Floor of a 57 kg outdoor robot: running gear hangs below, electronics stand above. 120 a year. Datum: ground under the drive axle, x forward, y left; underside at z 223.

- Body walls inside: y ±237, x 287 and -595. A hollow strip, 12 high and 21 deep, seals the gap when pressed 4 to 6 mm.
- Wheel-arch guards, upright plates with their inner faces at y ±220, need 25 mm or more of overlap for welding.
- Cross rails, 20 wide, welded on top: x -492, -150, -48, 48.
- Also welded on, to spread the bolts' loads: 6 mm doublers on top at the wheel drives, 12 mm bars on top at the bumper guides, 5 mm pads below at the casters.
- M6, wheel drives: x ±24, y ±180 and ±202.
- M6, bumper guides: x 138 and 193, y ±110; x -464.5 and -519.5, y ±80.
- M8, casters: x -532 and -452, y ±140 and ±200.
- Belly pan, below: 4.2 mm tapping screws at x ±68, y ±135.
- Battery, 10.5 kg, 4 mm below, with a foam frame between that drains at the rear: M6 at x -340 and -124, y ±165; plugs rise at x -290 and -330, within y ±95.
- 80 mm fan at x 150, drawing air from below.
- Lead plugs need 16 mm holes; the wheel brakes' 6 mm release rods rise through two more, at x 0, y ±32.
- Some rain gets in above.

The floor has to be a structure, a seal carrier and a drain at once, so I fold it as a tray from 2 mm 5052-H32, laser cut with all its holes in one setting.

The tray is 852 × 440 mm. Its sides at y ±220 leave 17 mm to the walls and press the 21 mm strip by 4. Its ends leave 15 mm and press it by 6. End lips of 16 mm back the 12 mm strip. The side lips are 32 mm, which gives the arch guards 28 mm of overlap above the bend. The corners are notched by 5 mm so that the bends do not meet, and are filled with sealant.

The cross rails divide the floor into five bays where rain would collect, so every bay has two 12 × 4 mm drains. Seven slots let in the fan's air. A window 88 mm long passes the battery's plugs; a second one lies in front of it, also over the battery. The battery's nuts are clinched into 8.7 mm holes.

The part in CadQuery (millimetres):

```python
"""Floor. A tray, whose four lips carry the seals against the shell; its corner notches are filled with sealant. Here z = 0 is its underside, 223 over the ground."""

import math
import cadquery as cq

CASTER_X = -492
CASTER_Y = 170
GRILLE_W = 4
GUIDE_Y = 110
GUIDE_SCREWS = (138, 193)
REAR_GUIDE_X, REAR_GUIDE_Y = CASTER_X + sum(GUIDE_SCREWS) / 2, 80  # the rear guides are turned round, with their screws astride the casters' rail
FLOOR_X = (-580, 272)
FLOOR_HALF = 220
FLOOR_T = 2
FLOOR_LIP = 32
FLOOR_END_LIP = 16
BATTERY_SCREWS = [(x, y) for x in (-340, -124) for y in (-165, 165)]
FLOOR_WINDOWS = [((-350, -262), 125), ((-246, -172), 60)]  # x, half width; the battery closes them
DRAIN_L, DRAIN_W = 12, GRILLE_W
DRAINS = [(x, s * y) for s in (-1, 1) for x, y in ((252, 200), (0, 140), (-100, 200), (-300, 200), (-562, 170))]  # in every bay that the cross rails make
BELLY_SCREWS = [(x, y) for x in (-68, 68) for y in (-135, 135)]
MOTOR_LEAD_Y, BRAKE_LEAD_Y, RELEASE_Y, ENCODER_LEAD_Y, GROMMET_D = 84, 54, 32, 12, 16
SWITCH_LEAD, REAR_SWITCH_LEAD, SONAR_LEAD = (145, 84), (-468, 50), (-515, -52)
RELEASE_LEAD_X = 22
FAN_AT = (150, 0)
FAN_SCREWS = [(x, y) for x in (-35.75, 35.75) for y in (-35.75, 35.75)]
CASTER_BOLTS = [(x, y) for x in (-40, 40) for y in (-30, 30)]  # standard 100 x 85 caster plate
UNITS = {
    "Computer": (150, 116, 52, (60, 45)),
    "Radio bridge": (80, 104, 30, (30, 42)),
    "Motion controller": (104, 80, 28, (42, 30)),
    "Servo driver": (112, 72, 34, (46, 26)),
    "Main fuse": (56, 30, 26, (20, 0)),
    "Main switch": (50, 50, 40, (17, 0)),
    "Contactor": (56, 42, 50, (22, 0)),
    "Safety relay": (100, 24, 75, (22, 0)),
    "Charge guard": (70, 44, 24, (27, 0)),
    "Minus bar": (90, 24, 20, (38, 0)),
    "Remote receiver": (60, 40, 20, (22, 0)),
    "Video server": (56, 110, 24, (0, 42)),
    "Zoom camera": (110, 60, 71, (35, 0)),
    "Thermal imager": (90, 62, 71, (28, 0)),
}
FLOOR_UNITS = {"Servo driver": [(150, -168), (150, 168)], "Contactor": [(238, 60)], "Remote receiver": [(238, -62)],
               "Main fuse": [(-205, 95)], "Minus bar": [(-210, -95)], "Charge guard": [(-205, 190)], "Radio bridge": [(-414, -78)], "Safety relay": [(-385, 196)]}
AXLE_BOLTS = [(x, z) for x in (-24, 24) for z in (180, 202)]
SIDES = (-1, 1)  # right, left
CLEAR = {2.5: 2.9, 3: 3.4, 4: 4.5, 5: 5.5, 6: 6.6, 8: 9}


def shifted(points, by):
    return [(x + by[0], y + by[1]) for x, y in points]


def unit_holes(name):
    x, y = UNITS[name][3]
    return sorted({(i * x, j * y) for i in SIDES for j in SIDES})


def unit_screws(units):
    return [p for name, places in units.items() for at in places for p in shifted(unit_holes(name), at)]


def folded(plane, start, length, x0, x1, lip, t):
    """Sheet of thickness t with a lip turned up at x0 and x1, bent at an inner radius of t."""
    r = 2 * t  # outer radius of the bends
    return (
        cq.Workplane(plane)
        .workplane(offset=start)
        .moveTo(x0, lip)
        .lineTo(x0, r)
        .tangentArcPoint((r, -r))
        .lineTo(x1 - r, 0)
        .tangentArcPoint((r, r))
        .lineTo(x1, lip)
        .lineTo(x1 - t, lip)
        .lineTo(x1 - t, r)
        .tangentArcPoint((-t, -t))
        .lineTo(x0 + r, t)
        .tangentArcPoint((-t, t))
        .lineTo(x0 + t, lip)
        .close()
        .extrude(length)
    )


AXLE_BOLT_POINTS = [(x, s * z) for s in SIDES for x, z in AXLE_BOLTS]
CASTER_BOLT_POINTS = [p for s in SIDES for p in shifted(CASTER_BOLTS, (CASTER_X, s * CASTER_Y))]
GUIDE_SCREW_POINTS = [(x, s * GUIDE_Y) for s in SIDES for x in GUIDE_SCREWS] + [(REAR_GUIDE_X - x, s * REAR_GUIDE_Y) for s in SIDES for x in GUIDE_SCREWS]
RELEASE_LEADS = [(-s * RELEASE_LEAD_X, s * RELEASE_Y) for s in SIDES]
FLOOR_GROMMETS = [(x, s * y) for s in SIDES for x, y in (SWITCH_LEAD, REAR_SWITCH_LEAD, (0, MOTOR_LEAD_Y), (0, BRAKE_LEAD_Y), (0, RELEASE_Y), (0, ENCODER_LEAD_Y))] + [*RELEASE_LEADS, SONAR_LEAD]

(back, front), notch = FLOOR_X, 2 * FLOOR_T + 1
sides = folded("YZ", back + notch, front - back - 2 * notch, -FLOOR_HALF, FLOOR_HALF, FLOOR_LIP, FLOOR_T)
ends = folded("XZ", notch - FLOOR_HALF, 2 * (FLOOR_HALF - notch), back, front, FLOOR_END_LIP, FLOOR_T)

floor = (
    sides.union(ends)
    .copyWorkplane(cq.Workplane("XY"))
    .pushPoints(AXLE_BOLT_POINTS + GUIDE_SCREW_POINTS)
    .circle(CLEAR[6] / 2)
    .cutThruAll()
    .pushPoints(CASTER_BOLT_POINTS)
    .circle(CLEAR[8] / 2)
    .cutThruAll()
    .pushPoints(unit_screws(FLOOR_UNITS) + shifted(FAN_SCREWS, FAN_AT))
    .circle(CLEAR[4] / 2)
    .cutThruAll()
    .pushPoints(BELLY_SCREWS)
    .circle(3.3 / 2)
    .cutThruAll()
    .pushPoints(BATTERY_SCREWS)
    .circle(8.7 / 2)
    .cutThruAll()
    .pushPoints(FLOOR_GROMMETS)  # for the leads' plugs, and at x 0, y ±32 for the brakes' release rods
    .circle(GROMMET_D / 2)
    .cutThruAll()
    .pushPoints(DRAINS)  # they let out the rain that blows in by the grilles
    .slot2D(DRAIN_L, DRAIN_W, 90)
    .cutThruAll()
)

for (x0, x1), half in FLOOR_WINDOWS:
    window = (
        cq.Workplane("XY", origin=((x0 + x1) / 2, 0, 0))
        .rect(x1 - x0, 2 * half)
        .extrude(FLOOR_T)
        .edges("|Z")
        .fillet(12)
    )
    floor = floor.cut(window)

for k in range(-3, 4):  # the fan's inlet
    inlet = (
        cq.Workplane("XY", origin=(FAN_AT[0], FAN_AT[1] + 10 * k, 0))
        .slot2D(2 * round(math.sqrt(37**2 - (10 * k) ** 2)), 6)
        .extrude(FLOOR_T)
    )
    floor = floor.cut(inlet)

result = floor
```
